Two small motors in a toy car, one for driving and one for steering, each need the same pinion. Measure along the shaft from the motor's front face.

- Shafts: 2 mm, knurled to 2.04 mm from 2.3 mm on; they end at 9 mm (steering) and 10 mm (drive).
- A centring boss or ring fills the first 2 mm.
- Mating wheel: acetal, 47 teeth, module 0.6, 20°, profile shift −0.4, 4 mm wide, from 3 to 7 mm. Shaft centres are 16.8 mm apart.
- The pinion must pass through an 8.05 mm hole when the motor is fitted.
- Stall torque reaches 13 N·mm and free speed 12,500 rpm. The gears are greased.
- Two are needed a year.

Centres of 16.8 mm at module 0.6 leave nine teeth. So few would be deeply undercut, so the profile is shifted out by 0.4, which matches the wheel's −0.4 and keeps the centres. The tips are turned slightly small, to 6.84 mm, so that they keep a land. That also passes the 8.05 mm hole.

At stall the teeth carry 13 N·mm / 2.7 mm = 4.8 N. Brass C360 bears that with ease, runs well against acetal and cuts cleanly. The blank is turned and reamed from bar, then hobbed.

The bore is 2 mm, pressed on the 2.04 mm knurl. No screw or key would fit, as only 1.2 mm of metal lies between bore and tooth root.

The length is 7 mm, although the wheel is 4 mm wide. The rest is grip: 6.7 mm on the shorter shaft. Starting at 2.3 mm, the pinion clears the ring by 0.3 mm and overlaps the wheel at both sides.

CAD program (build123d, mm):

```python
"""Motor pinion. z = 0 is its end toward the motor, 2.3 mm from the motor's front face; +z runs to the shaft's tip."""

from math import acos, cos, pi, radians, sin, tan
from build123d import *

SIDES = (1, -1)  # left, right
Z = Vector(0, 0, 1)
ADD = Mode.ADD
CUT = Mode.SUBTRACT
STANDING = (Align.CENTER, Align.CENTER, Align.MIN)
MODULE, SHIFT, BACKLASH = 0.6, 0.4, 0.08
MOTOR_TEETH = 9
PINION_TEETH = 10
PINION_L = 7
PINION_BORE = 2


def starts(at, way):
    """A plane at a point, or at each of a list of points, that faces one way."""
    return Locations(*[Plane(Vector(point), z_dir=way) for point in (at if isinstance(at, list) else [at])])


def peg(at, way, d, length, mode=ADD):
    """Round bosses or holes that start at the points and run one way."""
    with starts(at, way):
        Cylinder(d / 2, length, align=STANDING, mode=mode)


def tip_radius(teeth):
    """Pinions are turned a little under size, so that their tips keep a land."""
    return MODULE * (teeth / 2 + (0.8 + SHIFT if teeth <= PINION_TEETH else 1 - SHIFT))


def gear_outline(teeth, z=0):
    """Involute teeth of 20 degrees; one stands on +x."""
    shift = SHIFT if teeth <= PINION_TEETH else -SHIFT
    pitch, tip = MODULE * teeth / 2, tip_radius(teeth)
    base, root = pitch * cos(radians(20)), pitch - MODULE * (1.25 - shift)
    start = max(base, root)

    def involute(r):
        angle = acos(min(base / r, 1))
        return tan(angle) - angle

    def flank(r, side, turn):
        half = (MODULE * (pi / 2 + 2 * shift * tan(radians(20))) - BACKLASH) / (2 * pitch) + involute(pitch) - involute(r)
        return Vector(r * cos(turn + side * half), r * sin(turn + side * half))

    edges = []
    for k in range(teeth):
        turn, following = 2 * pi * k / teeth, 2 * pi * (k + 1) / teeth
        for side in SIDES:
            edges.append(Edge.make_three_point_arc(*[flank(r, side, turn) for r in (start, (start + tip) / 2, tip)]))
            if start > root:
                edges.append(Edge.make_line(flank(root, side, turn), flank(start, side, turn)))
        edges.append(Edge.make_three_point_arc(flank(tip, -1, turn), flank(tip, 0, turn), flank(tip, 1, turn)))
        edges.append(Edge.make_line(flank(root, 1, turn), flank(root, -1, following)))
    return Pos(0, 0, z) * Face(Wire(edges))


with BuildPart() as pinion:
    extrude(gear_outline(MOTOR_TEETH), PINION_L, dir=Z)
    peg((0, 0, 0), Z, PINION_BORE, PINION_L, CUT)

result = pinion.part
```
